Four knives sit in slots along a cutterhead, Ø112 × 120 mm, that turns at 6,000 rpm on an upright spindle. One wedge clamps each knife.

Take x outward along the slot and y across it, both from the head's axis.

- The knife's front face is at y 24, along the whole head.
- The opposite wall is at y 7 at the slot's floor, x 26. It leans 8° toward the knife, so the slot narrows outward.
- The knife has a notch 4.1 mm wide from its foot to x 40, centred 20 mm from the head's middle. The wedge must hold the knife lengthwise by it.
- Chips need room in front of the edge, which is at x 52.
- Speed must never loosen the clamp. Knives are changed often, with a hand tool from outside.
- Resin and dust; knots of 500 N.
- Eight per machine, 2,880 a year.

The slot narrows outward, so a wedge that moves outward tightens. Its own weight then helps: about 0.24 kg at 38 mm from the axis pulls with 0.24 × 0.038 × 628² = 3.6 kN in the clamping direction.

The section follows the slot: 18 mm high, 16.6 mm thick at the foot and 14 mm at the top, with one face at 8°. It starts 3 mm above the slot's floor, which leaves room to push it down when a knife is released. It ends at x 47, 5 mm below the edge, so chips have a pocket.

Three M8 × 20 set screws, 40 mm apart, go right through it and push against the slot's floor. They end 1 mm below the outer face, within reach of a hexagon key. At least 3 mm of metal stays beside each thread.

A lug 4 mm wide and 2 mm high enters the knife's notch. It is in one piece with the wedge, so C45 bar is milled down round it.

The model, in build123d:

```python
"""Upright wedge. Origin on the head's axis, at half its length. y runs opposite to the brief's: the knife's face is at -24."""

import math
from collections import namedtuple
from build123d import *

ADD, CUT = Mode.ADD, Mode.SUBTRACT
UP = (0, 0, 1)
LEFT = (-1, 0, 0)
RIGHT = (1, 0, 0)
AFT = (0, 1, 0)
Screws = namedtuple("Screws", "kind d length grip way places")
SET = "Set screw"


def about(middle, size):
    return middle - size / 2, middle + size / 2


def aimed(point, way, x_dir=None):
    """The place whose z axis points along way."""
    return Plane(origin=point, x_dir=x_dir or (AFT if abs(Vector(way).X) > 0.99 else Vector(RIGHT) - Vector(way) * Vector(way).X), z_dir=way).location


def set_screws(d, length, way, *tips):
    """Set screws, placed by where their tips bear."""
    return Screws(SET, d, length, length, way, list(tips))


Cartridge = namedtuple("Cartridge", "name barrel head lug")  # barrel length, cutterhead length, place of the axial nut
UPRIGHT = Cartridge("Upright", 270, 120, -198)
KNIFE_FACE = -24
SLOT_FLOOR = 26
WEDGE_SPAN, WEDGE_TAPER, SLOT_FRONT, WEDGE_SCREW_Y = (29, 47), 8, -7, -17
WEDGE_LUG_W, WEDGE_LUG_H, WEDGE_LUG_X = 4, 2, 38  # a lug of the wedge, in a notch of the knife, keeps the four knives in one track


def across(axis, at):
    """The sketch plane square to an axis: y and z across X, x and z across Y, x and y across Z."""
    return {"X": Plane.YZ.offset(at), "Y": Plane.XZ.offset(-at), "Z": Plane.XY.offset(at)}[axis]


def pushed(sketch, axis, span, mode):
    extrude(sketch, span[1] - span[0], dir={"X": RIGHT, "Y": AFT, "Z": UP}[axis], mode=mode)


def outline(points, plane):
    """A closed sketch through (u, v), or (u, v, radius) at a rounded corner."""
    with BuildSketch(plane) as sketch:
        Polygon(*[p[:2] for p in points], align=None)
        for u, v, radius in (p for p in points if len(p) > 2):
            fillet(sketch.vertices().sort_by_distance((u, v, 0))[0], radius)
    return sketch.sketch


def prism(points, axis, span, mode=ADD):
    pushed(outline(points, across(axis, span[0])), axis, span, mode)


def block(xs, ys, zs, mode=ADD):
    with Locations((sum(xs) / 2, sum(ys) / 2, sum(zs) / 2)):
        Box(abs(xs[1] - xs[0]), abs(ys[1] - ys[0]), abs(zs[1] - zs[0]), mode=mode)


def drill(d, places, way, span):
    with Locations(*[aimed(Vector(p) + Vector(way) * (sum(span) / 2), way) for p in places]):
        Cylinder(d / 2, abs(span[1] - span[0]), mode=CUT)


def tapped_for(screws, wall):
    """The holes of set screws, through a wall."""
    drill(screws.d, screws.places, screws.way, (-wall, screws.d / 4))


def slot_front(x):
    return x, SLOT_FRONT - (x - SLOT_FLOOR) * math.tan(math.radians(WEDGE_TAPER))


def knife_notch_z(unit):
    return unit.head / 4 - 10


def wedge_screws(unit):
    return set_screws(8, 20, LEFT, *[(SLOT_FLOOR, WEDGE_SCREW_Y, k * (unit.head / 2 - 20)) for k in (-1, 0, 1)])


unit = UPRIGHT

with BuildPart() as part:
    prism([(WEDGE_SPAN[0], KNIFE_FACE), (WEDGE_SPAN[1], KNIFE_FACE), slot_front(WEDGE_SPAN[1]), slot_front(WEDGE_SPAN[0])], "Z", about(0, unit.head))
    tapped_for(wedge_screws(unit), WEDGE_SPAN[1] - SLOT_FLOOR)
    block((WEDGE_SPAN[0], WEDGE_LUG_X), (KNIFE_FACE - WEDGE_LUG_H, KNIFE_FACE), about(knife_notch_z(unit), WEDGE_LUG_W))

result = part.part
```
